We need a link that lets a servo arm tilt a small camera, 3,000 a year, for indoor use.

Take the centre of the arm's hole as datum. The arm is 1.4 mm thick; its hole is 1.0 mm, with 0.3 mm chamfers on both faces. The other end turns on a 2.84 mm screw, parallel to the hole and 31.06 mm from it. That end sits in a 1.1 mm gap between a bracket and the screw's head, and the middle of the gap is 2 mm to one side of the arm's mid-plane. The screw is fitted last, so it can pass through the link.

The arm swings 62° each way. Normal force stays under 1 N, but if someone holds the camera the link sees 18 N, push or pull. It must not take a set or come off the arm.

An 18 N push on a line stepped 2 mm sideways is mainly a bending problem. One piece of 0.9 mm spring-hard 301 wire handles it: 18 x 2 / 0.0716 is about 500 MPa, plus 28 MPa direct. It buckles only at about 63 N. The wire also runs in the 1.0 mm hole with 0.1 mm of play and fits the 1.1 mm gap.

A Z-bend holds the arm end without a clip. Its 4 mm step puts the shank 2 mm off the arm's mid-plane, as the gap requires. The bends have a 1.8 mm centreline radius and curve away through the hole's chamfered mouths.

The other end is an eye, 2.9 mm inside, for the 2.84 mm screw. It curls to one side of the shank, so 31 mm along and 1.9 mm across make the 31.06 mm span. Its end stops about 0.3 mm from the shank, too narrow for the screw to escape. After forming, tumbling takes the burrs off the cut ends.

The part in build123d (millimetres):

```python
"""Pushrod. The Z-bend's pin is the z axis; the shank runs along x to the eye."""

from build123d import *

ROD_D, ROD_SHANK, ROD_TAIL, ROD_STEP, ROD_BEND = 0.9, 31, 4.7, 4, 1.8
EYE_R = 1.9
EYE_SWEEP = 260
EYE_END = 1.4

half = ROD_STEP / 2
with BuildPart() as rod:
    with BuildLine() as path:
        FilletPolyline((-ROD_TAIL, 0, half), (0, 0, half), (0, 0, -half), (ROD_SHANK, 0, -half), radius=ROD_BEND)
        centre = Vector(ROD_SHANK, -EYE_R, -half)
        eye = ThreePointArc(*[centre + Vector(0, EYE_R).rotate(Axis.Z, -EYE_SWEEP * part) for part in (0, 0.5, 1)])
        Line(eye @ 1, eye @ 1 + (eye % 1) * EYE_END)
    with BuildSketch(Plane((-ROD_TAIL, 0, half), z_dir=(1, 0, 0))):
        Circle(ROD_D / 2)
    sweep(path=path.wire())

result = rod.part
```
